In a robot's gripper, one servo moves two jaws. This part sits on the servo, swings the first jaw and drives the second through gear teeth.

Datum is the servo's axis. Its disc horn has four M3 threads on a 14 mm circle. The jaw hangs on a 4.95 mm pin, 44 mm from the axis, in a slot 2.6 mm wide. The arm to that pin swings from 14 degrees inward of straight ahead to 66 degrees outward.

The partner gear turns 32 mm away, square to straight ahead on the inward side. It has module 2, 16 teeth to the full circle and a 20 degree pressure angle; the pair should have 0.4 mm of backlash. The two arms swing as mirror images; when both point straight ahead, a tooth of the partner stands on the line between the axes. A frame plate lies 2.4 mm above the horn's face, open over the horn's screws. Away from the jaw's arm, stay within 19 mm of the axis, and on the arm's outward side within 15 mm: there the jaw's second link, parallel to the arm and 7 mm wide, swings in the same plane and comes to 15.4 mm from the axis.

The servo stalls at 2 N m, half of it for the partner. Make 100 a year.

Link and gear are one flat piece, so there is no joint between them to slip. It is 2 mm thick, which leaves 0.4 mm under the frame plate and 0.6 mm of play on the jaw's pin.

At stall the teeth carry 1 N m / 0.016 m = 62 N. Bending is small, but the contact is only 2 mm wide and has to resist wear. So it is laser-cut from 16MnCr5 and case-hardened, and both 5 mm eyes are ground afterwards; the outer one runs on the pin.

The swing is 80 degrees and a tooth takes 22.5. Six teeth cover it with some to spare at both ends, and their tips reach 18 mm from the axis. All six lie on the arm's inward side, away from the second link. Each tooth is thinned by 0.2 mm, half of the backlash. A 21 mm round hub surrounds the four 3.4 mm screw holes, and the link narrows to 7 mm between hub and eye.

The part in CadQuery (millimetres):

```python
"""Drive sector."""

import math
import cadquery as cq

SHEET = 2
HORN_PCD = 14
LINK_L = 44
LINK_W = 7
LINK_EYE = 4.5
GEAR_MODULE, GEAR_TEETH, GEAR_BACKLASH, GEAR_HUB, GEAR_FIRST, GEAR_CUT = 2, 16, 0.4, 10.5, -56.25, 6
LINK_PIN = 5
CLEAR = {3: 3.4, 4: 4.5, 5: 5.5, 6: 6.6, 8: 9}


def polar(radius, angle):
    return radius * math.cos(math.radians(angle)), radius * math.sin(math.radians(angle))


def bolt_circle(diameter, start=45):
    return [polar(diameter / 2, start + 90 * k) for k in range(4)]


def gear_sector(first):
    """A sector of involute teeth, pressure angle 20; the first stands at that angle and the rest follow clockwise."""
    pitch_r, step, pressure = GEAR_MODULE * GEAR_TEETH / 2, 360 / GEAR_TEETH, math.radians(20)
    base, root, tip = pitch_r * math.cos(pressure), pitch_r - 1.25 * GEAR_MODULE, pitch_r + GEAR_MODULE
    flank = pitch_r + GEAR_MODULE / 8

    def half(r):
        roll = math.acos(min(base / r, 1))
        return step / 4 + math.degrees(math.tan(pressure) - pressure - math.tan(roll) + roll - GEAR_BACKLASH / 4 / pitch_r)

    sector = cq.Workplane("XY").moveTo(0, 0)
    for k in range(GEAR_CUT):
        mid = first - k * step
        sector = (
            sector.lineTo(*polar(root, mid + half(root)))
            .lineTo(*polar(base, mid + half(base)))
            .threePointArc(polar(flank, mid + half(flank)), polar(tip, mid + half(tip)))
            .lineTo(*polar(tip, mid - half(tip)))
            .threePointArc(polar(flank, mid - half(flank)), polar(base, mid - half(base)))
            .lineTo(*polar(root, mid - half(root)))
        )
    return sector.close().extrude(SHEET)


hub_holes = bolt_circle(HORN_PCD)

arm = cq.Workplane("XY").center(LINK_L / 2, 0).slot2D(LINK_L + LINK_W, LINK_W).extrude(SHEET)
eye = cq.Workplane("XY").center(LINK_L, 0).circle(LINK_EYE).extrude(SHEET)

link = (
    cq.Workplane("XY")
    .circle(GEAR_HUB)
    .extrude(SHEET)
    .union(arm)
    .union(eye)
    .union(gear_sector(GEAR_FIRST))
    .faces(">Z")
    .workplane(origin=(0, 0, SHEET))
    .pushPoints([(0, 0), (LINK_L, 0)])
    .hole(LINK_PIN)
    .pushPoints(hub_holes)
    .hole(CLEAR[3])
)

result = link
```
